The soft part of a round piano stool cushion is yours. It sits on a plywood board 284 mm across and 9 mm thick, and its underside must finish level with the board's.

Stretch velvet about 1 mm thick is pulled over it and stapled under the board, with no seams to hide a bad shape. Covered, the cushion must be 300 mm across to drop into a 301 mm recess, 6 mm deep. From the board's underside, keep it under 45 mm high, as the seat has to go low.

A player of up to 100 kg sits on it, sometimes right on the edge, for an hour at a time. The board's rim must not be felt through the cloth. 3,000 a year.

With seamless cloth, every flat or corner in the foam shows, so I want a true domed shape each time. Polyurethane foam risen in a shut mould gives that, and 3,000 a year can share the mould's cost.

The outside is 298 mm, leaving 1 mm all round for the velvet. Foam wraps the board's edge by 7 mm, in a pocket that fits the board exactly.

It is 41 mm high at the crown, 32 of it above the board. The middle is nearly flat, a 2,500 mm radius that falls less than 1 mm over the first 65 mm. From there one smooth curve runs down into the upright side, so the cloth pulls tight without a ridge.

The bottom edge is rounded 2 mm, where the cloth turns under. The widest line is just above that rounding, and the mould parts there.

The part in CadQuery (millimetres):

```python
"""Pad."""

from math import cos, radians, sin, tan
import cadquery as cq

cushion_d, cloth_t = 300, 1
pad_d, pad_h, crown_r, crown_angle = cushion_d - 2 * cloth_t, 41, 2500, 1.5
board_d, board_t, pad_edge = 284, 9, 2  # the foam wraps the board's edge


def dome(grow=0):
    """The pad's outside, larger by grow; the board's underside is z = 0."""
    radius = pad_d / 2 + grow

    def crown(angle):
        a = radians(angle)
        r = crown_r + grow
        return r * sin(a), pad_h - crown_r + r * cos(a)

    x, y = crown(crown_angle)
    shoulder = y - (radius - x) * tan(radians(crown_angle))
    edge_r = pad_edge + grow
    return (
        cq.Workplane("XZ")
        .moveTo(0, pad_h + grow)
        .threePointArc(crown(crown_angle / 2), (x, y))
        .bezier([(x, y), (radius, shoulder), (radius, pad_edge)])
        .tangentArcPoint((-edge_r, -edge_r), relative=True)
        .lineTo(0, -grow)
        .close()
        .revolve(360, (0, 0, 0), (0, 1, 0))
    )


outside = dome()
pad = outside.cut(cq.Workplane("XY").circle(board_d / 2).extrude(board_t))

result = pad
```
